A small air gripper needs 1,000 swinging jaws a year, each turning on a 4.97 mm journal between cheeks 10.5 mm apart, from 3 degrees inward to 15 degrees outward. Measured from the hinge with X outward and Z up, a roller 4.97 mm across and 4 mm long drives the jaw from X −7.5, Z −4.3, moving 0.5 mm down and 2.3 mm up inside a 4.4 mm wide gap, and a 3 mm pin at X 3.75, Z −7.4 must stop it at 15 degrees. The user's finger sits on a flat 10 mm wide at X −3.5, with an M4 screw at Z 17.3 and a 4 mm round key centred at X −5.6 that reaches down from Z 10; loads are 74 N of piston force, 50 N down on the tip or 0.35 N m about the hinge, in dry air with grease.

Hinge, roller and stop all wear the same piece, so it is milled from stainless 420, and hub and fork are induction hardened and ground.

The lever is 4 mm thick to enter the 4.4 mm gap. Its 5 mm slot points at the hinge, 30 degrees below level, which turns a 7.5 mm arm into 7.5 / cos² 30° = 10 mm. The tips reach 9.6 mm from the hinge and still hold the roller at full closing.

The jaw is 10 mm wide. A ground pad 0.2 mm high on each side of the hub leaves 0.1 mm of play, so only the pads rub on the cheeks. The heel has a 3 mm radius and meets the stop pin at 15 degrees.

The finger seat is 5.5 mm thick. Across the M4 hole, 350 N mm gives 350 / (6 × 5.5² / 6) = 12 MPa. A 1.6 mm hole in the shoulder leads grease to the journal.

CAD program (build123d, mm):

```python
"""Jaw."""

import math
from build123d import *

M4 = (4, 0.7)
LEAD = 0.3  # lead-in chamfer
SLOT_W = 10.5
JAW_W, JAW_TIP, JAW_EDGE = 10, 23, 0.3
SEAT_IN, SEAT_T, SEAT_L, SEAT_R = -3.5, 5.5, 13, 0.5
TIP_CHAMFER, LEDGE = 0.9, 0.8
HUB_R, HEEL_R, SHOULDER_ANGLE = 4.7, 3, 25
FINGER_HOLE_Z, FINGER_CSK = 17.3, 4.2  # M4, for the user's finger
KEY_D, KEY_DEPTH, KEY_L = 4, 1.1, 5.5  # round key seat in the inner step
GREASE_D, GREASE_CSK = 1.6, 2.4
FORK_T, FORK_ANGLE, FORK_FLARE = 4, 30, 15  # the slot points at the pivot
FORK_REACH, FORK_TIP_W, FORK_ROOT = 9.6, 6.6, 7.4
FORK_SLOT, FORK_BLEND, FORK_TIP_R = 5, 2.6, 0.3
PAD_D, SIDE_PLAY = 8.2, 0.1  # a ground pad on each side of the hub runs on the cheek
PIVOT_D = 5


def sin(degrees):
    return math.sin(math.radians(degrees))


def cos(degrees):
    return math.cos(math.radians(degrees))


def tan(degrees):
    return math.tan(math.radians(degrees))


STEP_Z = JAW_TIP - SEAT_L
SEAT_OUT = SEAT_IN + SEAT_T
SHOULDER_X = SEAT_OUT + LEDGE
SHOULDER_REACH = SHOULDER_X * cos(SHOULDER_ANGLE) + STEP_Z * sin(SHOULDER_ANGLE)
KEY_X = -HUB_R + KEY_DEPTH - KEY_D / 2
PAD_H = (SLOT_W - SIDE_PLAY - JAW_W) / 2
SIDES = (1, -1)
BOTTOM_UP = (Align.CENTER, Align.CENTER, Align.MIN)


def chamfered_hole(diameter, depth, edge=LEAD):
    """A hole with a lead-in at the current locations."""
    CounterSinkHole(diameter / 2, diameter / 2 + edge, depth, counter_sink_angle=90)


def jaw_outline():
    """Finger seat, shoulder, heel and hub: what has the jaw's full width."""
    heel_corner = (SHOULDER_X + (STEP_Z + HUB_R) * tan(SHOULDER_ANGLE), -HUB_R)
    with BuildSketch() as outline:
        with BuildLine():
            Polyline((-HUB_R, -HUB_R), heel_corner, (SHOULDER_X, STEP_Z), (SEAT_OUT, STEP_Z), (SEAT_OUT, JAW_TIP),
                     (SEAT_IN, JAW_TIP), (SEAT_IN, STEP_Z), (-HUB_R, STEP_Z), close=True)
        make_face()
        fillet(outline.vertices().sort_by_distance(heel_corner)[0], HEEL_R)
        fillet(outline.vertices().sort_by_distance((-HUB_R, -HUB_R))[0], HUB_R)
        fillet([outline.vertices().sort_by_distance((x, STEP_Z))[0] for x in (SEAT_IN, SEAT_OUT)], SEAT_R)
        chamfer(outline.vertices().sort_by_distance((SEAT_OUT, JAW_TIP))[0], TIP_CHAMFER)
        chamfer(outline.vertices().sort_by_distance((SEAT_IN, JAW_TIP))[0], JAW_EDGE)
    return outline.sketch


def fork_point(along, across):
    """A point of the jaw's outline: along the fork's slot from the pivot, and above the slot's middle."""
    return Vector(-along, across).rotate(Axis.Z, FORK_ANGLE)


def lever_outline(slot=FORK_SLOT):
    """The jaw's middle layer: its outline with the forked lever that reaches into the roller's gap."""
    upper, lower = (fork_point(FORK_REACH, side * FORK_TIP_W / 2) for side in SIDES)
    upper_root = Vector(-HUB_R, upper.Y + (-HUB_R - upper.X) * tan(FORK_ANGLE + FORK_FLARE))
    lower_root = Vector(lower.X + (-HUB_R - lower.Y) / tan(FORK_ANGLE - FORK_FLARE), -HUB_R)
    with BuildSketch() as outline:
        with BuildLine():
            Polyline(upper, lower, lower_root, upper_root, close=True)
        make_face()
        add(jaw_outline())
        fillet([outline.vertices().sort_by_distance(root)[0] for root in (upper_root, lower_root)], FORK_BLEND)
        SlotCenterPoint(fork_point(FORK_REACH, 0), fork_point(FORK_ROOT, 0), slot, mode=Mode.SUBTRACT)
        tips = [fork_point(FORK_REACH, side * width / 2) for side in SIDES for width in (FORK_TIP_W, slot)]
        fillet([outline.vertices().sort_by_distance(tip)[0] for tip in tips], FORK_TIP_R)
    return outline.sketch


with BuildPart() as jaw:
    extrude(Plane.XZ * jaw_outline(), JAW_W / 2, both=True)
    faces = jaw.faces().sort_by(Axis.Y)
    chamfer(faces[0].edges() + faces[-1].edges(), JAW_EDGE)

    # Forked lever, with a lead-in on both sides of its tips
    extrude(Plane.XZ * lever_outline(), FORK_T / 2, both=True)
    with BuildSketch(Plane.XY.rotated((0, -FORK_ANGLE, 0))):
        with Locations((-FORK_REACH, 0)), GridLocations(0, FORK_T, 1, 2):
            RegularPolygon(LEAD, 4)
    extrude(amount=FORK_TIP_W, both=True, mode=Mode.SUBTRACT)

    # Thrust pads, whose sloping rims lead into the slot, and pivot bore
    for face in (Plane.XZ, Plane.ZX):
        with Locations(face.offset(JAW_W / 2)):
            Cone(PAD_D / 2 + PAD_H, PAD_D / 2, PAD_H, align=BOTTOM_UP)
        with Locations(face.offset(JAW_W / 2 + PAD_H)):
            chamfered_hole(PIVOT_D, JAW_W / 2 + PAD_H)

    # Finger thread, key seat and grease hole
    with Locations(Location((SEAT_OUT, 0, FINGER_HOLE_Z), (0, 90, 0)), Location((SEAT_IN, 0, FINGER_HOLE_Z), (0, -90, 0))):
        CounterSinkHole(M4[0] / 2, FINGER_CSK / 2, SEAT_T, counter_sink_angle=90)
    with Locations((KEY_X, 0, STEP_Z)):
        Hole(KEY_D / 2, KEY_L)
    with Locations(Rotation(0, 90 - SHOULDER_ANGLE, 0)), Locations((0, 0, SHOULDER_REACH)):
        CounterSinkHole(GREASE_D / 2, GREASE_CSK / 2, SHOULDER_REACH, counter_sink_angle=90)

result = jaw.part
```
